- Top plate of a robot's column. Datum: the robot's axis on the plate's underside; front is −y. 1,000 a year.
- Stands on four 20 × 20 uprights on radius 116 at 45 degrees, cores tapped M6.
- Two half-round panels close the column. Their lugs lie on the plate at (±28, ±180), for M4. They lift 3 mm and draw off forwards and back, and their flattened corners, at 45 degrees, must pass the plate.
- The head above has M4 holes 39 up, at 105, 180 and 255 degrees from the front; its inner wall is at radius 196.
- On the plate: four sensors on radius 168 at 45 degrees, two M4 each, 52 apart; a circuit board, M3 at (98 and 166, ±69); a camera bracket, M4 at (±50, −126).
- Through it: a 50 mm pipe in the middle, two cable entries for slots of 46 × 16 and 64 × 16, and a lamp lead beside each upright, 90 from the axis.
- Load: 40 N sideways on the head.

Much hangs on this plate but little of it is heavy, so 2.5 mm steel is enough, laser-cut and zinc-plated. An M4 thread would get fewer than four turns in it. I press in clinch nuts instead: seventeen M4 and four M3, which also lets every screw go in from above or outside.

The disc has radius 189, cut back to flats 179 from the axis at the four corners, so that the panels' corners pass as they are lifted out and drawn off.

Three tabs, 16 wide, are bent up at the edge to meet the head's screws. Their outer faces stand at radius 195.8, just inside its wall, so that tightening hardly pulls the shell in.

The pipe's hole is 56, for a grommet; each lamp lead has a 14 mm hole, also for a grommet. There are three further openings, one of 90 and two of 56.

The part in CadQuery (millimetres):

```python
"""Head plate."""

import math
import cadquery as cq

LAMP_ANGLES = (45, 135, 225, 315)
PANEL_LUG_X = 28
PANEL_LUG_Y = 180
HEAD_SCREW_Z, HEAD_SCREW_ANGLES = 1060, (105, 180, 255)
HEAD_PLATE_Z, HEAD_PLATE_T, HEAD_PLATE_R, HEAD_FLAT_R, HEAD_TAB_R, HEAD_TAB_W = 1021, 2.5, 189, 179, 195.8, 16
PROFILE = 20
UPRIGHT_R = 116
TRUNK_SLOT_AT = (41, 104)
TRUNK_SLOT = (46, 16)
MIST_SLOT_AT, MIST_SLOT, LEAD_HOLE, RISER_HOLE = (66, -16), (64, 16), 14, 56
LUG = 6
PRESENCE_R = 168
BRACKET_SCREW = (50, -126)
UNITS = {
    "Ballast": ((150, 38, 26), {"supply": (75, -10, 16)}),
    "Presence sensor": ((40, 20, 28), {}),
}
MIST_BOARD = ((150, 80), (69, 34))
MIST_BOARD_X = 132
CLINCH_HOLE = {3: 4.2, 4: 5.4}
CLEAR = {3: 3.4, 4: 4.5, 5: 5.5, 6: 6.6}  # clearance holes, ISO 273


def sin(degrees):
    return math.sin(math.radians(degrees))


def cos(degrees):
    return math.cos(math.radians(degrees))


def corners_of(x, y):
    return [(-x, -y), (x, -y), (x, y), (-x, y)]


def circle_of(radius, count, start=0, centre=(0, 0)):
    return [(centre[0] + radius * cos(start + k * 360 / count), centre[1] + radius * sin(start + k * 360 / count)) for k in range(count)]


def turned(x, y, angle):
    """The spot (x, y), turned about the middle of the plate."""
    return (x * cos(angle) - y * sin(angle), x * sin(angle) + y * cos(angle))


def facing(angle, radius, z):
    """A plane on the round body, so many degrees from the front: its normal points outward, its y up."""
    return cq.Plane((radius * sin(angle), -radius * cos(angle), z), (cos(angle), sin(angle), 0), (sin(angle), -cos(angle), 0))


UPRIGHT_SPOTS = circle_of(UPRIGHT_R, 4, 45)
BRACKET_SPOTS = [(side * BRACKET_SCREW[0], BRACKET_SCREW[1]) for side in (-1, 1)]
PANEL_SPOTS = corners_of(PANEL_LUG_X, PANEL_LUG_Y)
MIST_BOARD_SPOTS = [(MIST_BOARD_X - y, x) for x, y in corners_of(*MIST_BOARD[1])]

# the ballasts stand on end against the uprights, their backs outward
_, lead_y, lead_z = UNITS["Ballast"][1]["supply"]
BALLAST_LEAD_SPOTS = [turned(lead_y, -(UPRIGHT_R - PROFILE / 2 - lead_z), angle) for angle in LAMP_ANGLES]

presence_reach = UNITS["Presence sensor"][0][0] / 2 + LUG
PRESENCE_SCREW_SPOTS = [turned(side * presence_reach, -PRESENCE_R, angle) for angle in LAMP_ANGLES for side in (-1, 1)]

# the panels' ledges pass the flats as they are lifted out of their groove
flats = cq.Workplane("XY").rect(2 * HEAD_FLAT_R, 2 * HEAD_FLAT_R).extrude(HEAD_PLATE_T).rotate((0, 0, 0), (0, 0, 1), 45)
plate = (
    cq.Workplane("XY")
    .circle(HEAD_PLATE_R)
    .extrude(HEAD_PLATE_T)
    .intersect(flats)
    .pushPoints([MIST_SLOT_AT])
    .slot2D(*MIST_SLOT, angle=90)
    .cutBlind(HEAD_PLATE_T)
    .pushPoints([TRUNK_SLOT_AT])
    .slot2D(*TRUNK_SLOT)
    .cutBlind(HEAD_PLATE_T)
)

# round holes: (spots, diameter) for each size
for spots, d in (
    ([(0, 0)], RISER_HOLE),
    ([(-115, 0)], 90),
    ([(-25, 122), (0, -72)], 56),
    (UPRIGHT_SPOTS, CLEAR[6]),
    (BALLAST_LEAD_SPOTS, LEAD_HOLE),
    (PANEL_SPOTS + BRACKET_SPOTS + PRESENCE_SCREW_SPOTS, CLINCH_HOLE[4]),
    (MIST_BOARD_SPOTS, CLINCH_HOLE[3]),
):
    plate = plate.pushPoints(spots).circle(d / 2).cutBlind(HEAD_PLATE_T)

# bent tabs, each with a hole for a head screw
tab_top = HEAD_SCREW_Z + 8 - HEAD_PLATE_Z
tab_inside = HEAD_TAB_R - HEAD_PLATE_T
bend = 2 * HEAD_PLATE_T
for angle in HEAD_SCREW_ANGLES:
    tab = (
        cq.Workplane(facing(angle - 90, 0, 0))
        .moveTo(HEAD_PLATE_R - 4, 0)
        .lineTo(HEAD_TAB_R - bend, 0)
        .tangentArcPoint((HEAD_TAB_R, bend), relative=False)
        .lineTo(HEAD_TAB_R, tab_top)
        .lineTo(tab_inside, tab_top)
        .lineTo(tab_inside, bend)
        .tangentArcPoint((HEAD_TAB_R - bend, HEAD_PLATE_T), relative=False)
        .lineTo(HEAD_PLATE_R - 4, HEAD_PLATE_T)
        .close()
        .extrude(HEAD_TAB_W / 2, both=True)
    )
    bore = cq.Workplane(facing(angle, HEAD_TAB_R, HEAD_SCREW_Z - HEAD_PLATE_Z)).circle(CLINCH_HOLE[4] / 2).extrude(-HEAD_PLATE_T)
    plate = plate.union(tab).cut(bore)

result = plate
```
